A reducer's input hub slides on a 14 mm motor shaft and must be clamped endwise against the shaft's shoulder. Design the piece that goes between the hub and the M4 cap screw in the shaft's end.

Taking the hub's outer face as datum, the shaft ends 0.5 mm below it. The hub's bore is 14 mm, and the face lies at the bottom of a round recess 21 mm across and 13.5 mm deep (18 mm in the larger of the robot's two reducers), which must also hold the screw's head, 7 mm across and 4 high. The screw pulls with about 4 kN. Everything turns at up to 6,120 rpm in grease. Two go into each robot, so 2,400 a year.

The screw's head is only 7 mm across and the hub's bore is 14, so the washer has to bridge the gap in bending. An ordinary thin washer would dish.

I make it 20 mm across, which leaves 0.5 mm all round in the recess and a seat 3 mm wide on the hub. At 4 mm thick, 4 kN bends it with roughly 170 MPa across a diameter. At 2 mm it would be four times that, about 690 MPa, beyond this steel's yield of some 375. Washer and screw head together take 8 of the shallower recess's 13.5 mm.

The hole is 4.5 mm for the M4 screw. The washer is turned from free-cutting bar, parted off and faced, so that it is flat and square to its hole. The hole's play lets it sit up to 0.25 mm off centre; it weighs 9 g, so at 6,120 rpm that pulls with only about 1 N. One rim is chamfered 0.5 mm. It is blackened, which is enough in grease.

The part in FreeCAD (millimetres):

```python
"""End washer. Clamps a wave generator against the shoulder of its motor's shaft."""

import FreeCAD as App
import Part
from FreeCAD import Vector

CLEAR = {3: 3.4, 4: 4.5, 5: 5.5, 6: 6.6, 8: 9}
LEAD_IN = 0.5
WASHER_D, WASHER_T = 20, 4


def turned(*profile):
    """A body of revolution about z through points (radius, z)."""
    points = [Vector(r, 0, z) for r, z in profile]
    face = Part.Face(Part.makePolygon(points + points[:1]))
    return face.revolve(Vector(0, 0, 0), Vector(0, 0, 1), 360)


def washer_profile():
    r, hole = WASHER_D / 2, CLEAR[4] / 2
    return [(hole, 0), (r, 0), (r, WASHER_T - LEAD_IN), (r - LEAD_IN, WASHER_T), (hole, WASHER_T)]


washer = turned(*washer_profile())

result = washer
Part.show(result)
```
